A locating pin slides out of a robot tool's aluminium body. This piece guides the pin at the front and is the stop on which its spring-loaded sleeve lands. Datum: the body's front face and the bore's axis.

- Pin: hardened, 12.95 mm in diameter, 50 mm stroke. The guide takes about 400 N sideways.
- Body: 25 H7 bore with a 0.5 mm chamfer, which must centre the guide. M5 threads at x = -18 and 16.2. The second runs beside an 11 mm bolt hole, which crosses the body's lug at x = 25, 9 mm behind the datum.
- Sleeve: 24.96 mm in diameter, stops 3 mm inside the datum, pressed on with 22 N.
- Screws: M5 x 16 on 1.6 mm washers, with at least 8 mm of thread engaged.
- Two switch slots open in the body's face on the -x side, at 45° to the screw line, floors 17.5 mm from the axis. Switches are slid in there with this piece fitted.
- This piece and its screw heads may stand 23 mm proud of the body.
- Dust and weld spatter on the pin. Quantity: 1,200 a year.

The guide rubs on a hardened pin and takes the sleeve's landing, so the plate is 42CrMo4. It is laser cut, milled, hardened, then ground on spigot, guide and faces.

A 24.98 mm spigot, 3 mm long, centres the guide to 0.01 mm in a bore of 25.00 mm, and to 0.02 mm in the largest that H7 allows, 25.021 mm. It also puts the stop where the sleeve needs it. Its 0.5 mm root radius clears the bore's chamfer. With the 6 mm plate it makes the guide 9 mm long. The hole is 13 mm, 0.05 over the pin. Its outer edge stays square to scrape dirt off the shank, and its inner end is chamfered.

At 6 mm thick the plate leaves the screws 16 - 1.6 - 6 = 8.4 mm of thread. The outline is 44.5 x 32 mm with slanted sides. At 45° they lie 16.6 mm from the axis, inside the slots' floors, so a switch slides past. The unequal screw spacing means that the plate fits one way round.

The part in OpenSCAD (millimetres):

```openscad
// Front plate: z = 0 at its outer face, +z into the body, whose front face is at z = 6.

$fn = 96;

BORE = 25;  // H7 when coated
LEAD_IN = 0.5;  // chamfer on the spigot's end and on the guide's inner end
MOUNT_X = 25;
BOLT_HOLE = 11;
M5 = 5;
M5_CLEAR = 5.5;
PLATE_L = 44.5;
PLATE_W = 32;
PLATE_T = 6;
PLATE_FLAT = 10;
WEB = 0.8;  // between the first bolt hole and the thread beside it
LUG_SCREW_X = MOUNT_X - BOLT_HOLE / 2 - WEB - M5 / 2;  // the screw on the lug's side is set in, so that its thread clears that hole
PLATE_SCREWS = [-18, LUG_SCREW_X];
SPIGOT_D = BORE - 0.02;  // centres the guide in the body's bore
SPIGOT_L = 3;
SPIGOT_ROOT = 0.5;
GUIDE = 13;  // ground with the spigot; its square outer edge scrapes the pin
GUIDE_L = PLATE_T + SPIGOT_L;
eps = 0.01;

// The whole outline from its half above the x axis.
function mirrored(half) = concat(
    half,
    [for (i = [len(half) - 1 : -1 : 0]) [half[i].x, -half[i].y]]
);

module plate_outline() {
    x = PLATE_L / 2;
    y = PLATE_W / 2;
    flat = PLATE_FLAT / 2;
    polygon(mirrored([[x, flat], [flat, y], [-flat, y], [-x, flat]]));
}

module spigot() {
    r = SPIGOT_D / 2;
    rotate_extrude()
        polygon(concat(
            [[0, 0], [r + SPIGOT_ROOT, 0]],
            [for (a = [270 : -360 / $fn : 180])
                [r + SPIGOT_ROOT + SPIGOT_ROOT * cos(a),
                 PLATE_T + SPIGOT_ROOT + SPIGOT_ROOT * sin(a)]],
            [[r, GUIDE_L - LEAD_IN], [r - LEAD_IN, GUIDE_L], [0, GUIDE_L]]
        ));
}

module guide() {
    translate([0, 0, -eps])
        cylinder(d = GUIDE, h = GUIDE_L + 2 * eps);
    translate([0, 0, GUIDE_L - LEAD_IN])
        cylinder(r1 = GUIDE / 2, r2 = GUIDE / 2 + LEAD_IN + eps, h = LEAD_IN + eps);
}

module plate() {
    difference() {
        union() {
            linear_extrude(PLATE_T)
                difference() {
                    plate_outline();
                    for (x = PLATE_SCREWS)
                        translate([x, 0])
                            circle(d = M5_CLEAR);
                }
            spigot();
        }
        guide();
    }
}

plate();
```
